A cargo door cuts 312 mm out of the left side of a drone's pod. This part carries the side over that gap and holds the door's upper screws. Forty are needed a year.

Datum: x forward from the front face of the frame behind the door; z up from the opening's top edge.

- The opening runs from x 9 to 321. The next frame's rear face is at x 339.
- The shell's inner face is flat here and leans in 3°.
- An 8 mm carbon tube runs fore and aft, centred at z 3, its near side 9 mm in from the shell.
- The wing's mounting plate lies above: underside at z 16.6 at x 0, rising to 23.5 at x 198, where it ends.
- The door takes three M3 screws at x 35, 165 and 295, z 12.
- A wing bolt pulls up to 1,160 N on the plate at x 167.
- Petrol may be spilled.

With the side cut away, the wing plate above and the carbon tube below can act as the two chords of a beam. They need a web between them, and as far as x 198, where the plate ends, this piece is that web. Ahead of it the piece has to be the upper chord too. It is 10 mm aluminium 6061-T6, milled down to 9 mm, which fills the space from shell to tube so that both can be bonded to it.

The lower edge stays 0.5 mm above the opening. The upper edge follows the sloping plate, then steps up to z 33 ahead of it, where there is room for more depth.

If the piece took the whole bolt load, its rear end would carry about 590 N. Over 16 x 9 mm that is 4 MPa in shear. Under the plate the bending goes to the two chords, but at the plate's front end it falls on the piece. There the front end's 571 N, 139 mm away, bends a section of 23 x 9 mm with 79 N m. In plywood that would be 100 MPa in the piece alone and over 60 MPa with the tube's help, and birch plywood breaks at about 40 MPa.

So plywood would be too weak at the step, and the piece is aluminium. Even without plate and tube it sees at most 137 MPa, under the bolt, against a yield strength of 240 MPa. It weighs about 200 g, which is 150 g more than in plywood, and needs no varnish. Aluminium corrodes against carbon in the damp, so thin glass cloth is laid in the epoxy along the tube.

Three 4.4 mm holes take M3 tee nuts for the door's screws. Prongs can't bite into aluminium, so they are cut off and the nuts are bonded in with epoxy. The outline is laser-cut, and spilled petrol does the bare metal no harm.

The model, in build123d:

```python
"""Door header. Bonded to the shell, the longeron and the wing plate, it carries the side over the door and holds the door's upper nuts.

Here x = -231 is the brief's x 0, and y = 0 is its z 12, on the screws' line. z points from the shell into the pod."""

from bisect import bisect
from build123d import *

THICK_PLY = 9
HEAVY_PLY = 12
SLOT_PLAY = 0.2
T_NUTS = {3: (4.2, 5, 10, 1), 6: (7.5, 8.5, 19, 1.5), 8: (10, 8.5, 30, 2)}  # barrel and its length, flange and its thickness
WING_X, WING_Z, INCIDENCE = 10, 433, 2
WING_SEAT_Z = -24  # top of the pod's wing plate
DOOR_Z = (261, 375)
DOOR_SCREW_X = (-196, -66, 64)
DOOR_SCREW_Z = (250, 387)
HEADER_TOP = 408
HEADER_T = 9  # aluminium 6061-T6, milled down from 10 mm to fit between shell and longeron
FRAME_X = (404, 108, -48, -391)  # rear faces
MAIN_X = -280
GEAR_BLOCK = (74, 72, 24)
WING = Pos(WING_X, 0, WING_Z) * Rot(0, -INCIDENCE, 0)


def along(points, x):
    """Height of a polyline at x."""
    points = sorted(points)
    k = min(max(bisect(points, (x,)), 1), len(points) - 1)
    (x0, z0), (x1, z1) = points[k - 1], points[k]
    return z0 + (z1 - z0) * (x - x0) / (x1 - x0)


def plate(sketch, thickness):
    with BuildPart() as part:
        extrude(sketch, amount=thickness, dir=(0, 0, 1))
    return part.part


def cut_holes(d, *points):
    with Locations(*points):
        Circle(d / 2, mode=Mode.SUBTRACT)


WING_PLATE_X = (-44, -432)
GEAR_FRAME_X = (MAIN_X - GEAR_BLOCK[0] / 2 - HEAVY_PLY, MAIN_X + GEAR_BLOCK[0] / 2)  # rear faces


def wing_plate_z(x):
    """Height of the wing plate's underside above the floor."""
    return along([(p.X, p.Z) for p in ((WING * Pos(u, 0, WING_SEAT_Z - THICK_PLY)).position for u in WING_PLATE_X)], x)


rear, front, step = GEAR_FRAME_X[1] + HEAVY_PLY, FRAME_X[1], WING_X + WING_PLATE_X[0] + 3
line = [(rear, DOOR_Z[1] + 0.5), (front, DOOR_Z[1] + 0.5), (front, HEADER_TOP), (step, HEADER_TOP), *((x, wing_plate_z(x)) for x in (step, rear))]
with BuildSketch() as header:
    Polygon(*((x, z - DOOR_SCREW_Z[1]) for x, z in line), align=None)
    cut_holes(T_NUTS[3][0] + SLOT_PLAY, *((x, 0) for x in DOOR_SCREW_X))

result = plate(header.sketch, HEADER_T)
```
